This hand screw sets the sideways position of a sliding aluminium plate in a wafer lift. A second one, 91 mm from it, pushes the same edge; turned unequally, the two tilt the plate by up to 2°. Take the outer face of the fixed upright as zero. The upright is 12.7 mm thick, with a slot 7 x 12 mm for the screw. Behind it an aluminium bracket, tapped M4 right through, reaches from 12.7 to 24.2 mm. The edge that the screw pushes lies at 27.5 mm in mid-travel.

It must move that edge 2 mm inward and follow it 2.5 mm outward, against a spring force of up to 170 N. Fingers turn it from outside, and a hexagon key does the last fraction of a turn. The nearest wall is 18 mm from the axis. The air is cleanroom air and the thread is greased. We use 600 a year.

With its point at 27.5 mm, a 31.5 mm shank puts the head 4 mm outside the upright. Turned in by 2 mm, it still has 2 mm of air under it. The thread covers the last 18 mm, so the bracket's full 11.5 mm stays engaged over the whole travel.

Strength is not the question: 170 N on the M4 stress area of about 8.8 mm² is 19 MPa. I choose 17-4PH, turned and then aged, so that the point and the hexagon's edges keep their shape, with passivation instead of a plating.

The point is a 3.2 mm flat with a small chamfer, which spreads the load to about 21 MPa on the edge it pushes, as long as that edge is square to the screw. With the plate tilted by 2°, the flat bears on its rim alone. At the aluminium's hardness of some 1000 MPa, 170 N then needs about 0.17 mm², which the rim finds less than 0.01 mm deep. That marks the edge but hardly shifts the setting. The head is 9.5 mm across and 12.7 mm long, for a finger and thumb, and is diamond-knurled. Its end has a 3 mm hexagon, 3.5 mm deep, with the pilot hole 1 mm deeper to give the broach's chips somewhere to go.

The model, in OpenSCAD:

```openscad
// Thumbscrew. z = 0 is the underside of the head, 4 mm outside the upright in mid-travel; z runs outward, away from the upright.

$fn = 96;

KNOB_D = 9.5;
KNOB_L = 12.7;
KNOB_SHANK = 31.5;

SOCKET_AF = 3;
SOCKET_DEPTH = 3.5;

eps = 0.01;

// A broached hexagon, and its pilot hole 1 deeper.
module key_socket(top, across) {
    translate([0, 0, top - SOCKET_DEPTH])
        cylinder(r = across / 2 / cos(30), h = SOCKET_DEPTH + eps, $fn = 6);
    // Turned half a facet, so that its corners stay clear of the hexagon's flats.
    translate([0, 0, top - SOCKET_DEPTH - 1])
        rotate([0, 0, 180 / $fn])
            cylinder(d = across, h = SOCKET_DEPTH + 1 + eps);
}

// (radius, z) outline
THUMBSCREW = [
    [0, -KNOB_SHANK],
    [1.6, -KNOB_SHANK],
    [2, 0.4 - KNOB_SHANK],
    [2, 0],
    [KNOB_D / 2 - 0.5, 0],
    [KNOB_D / 2, 0.5],
    [KNOB_D / 2, KNOB_L - 0.5],
    [KNOB_D / 2 - 0.5, KNOB_L],
    [0, KNOB_L]
];

difference() {
    rotate_extrude() polygon(THUMBSCREW);
    key_socket(KNOB_L, SOCKET_AF);
}
```
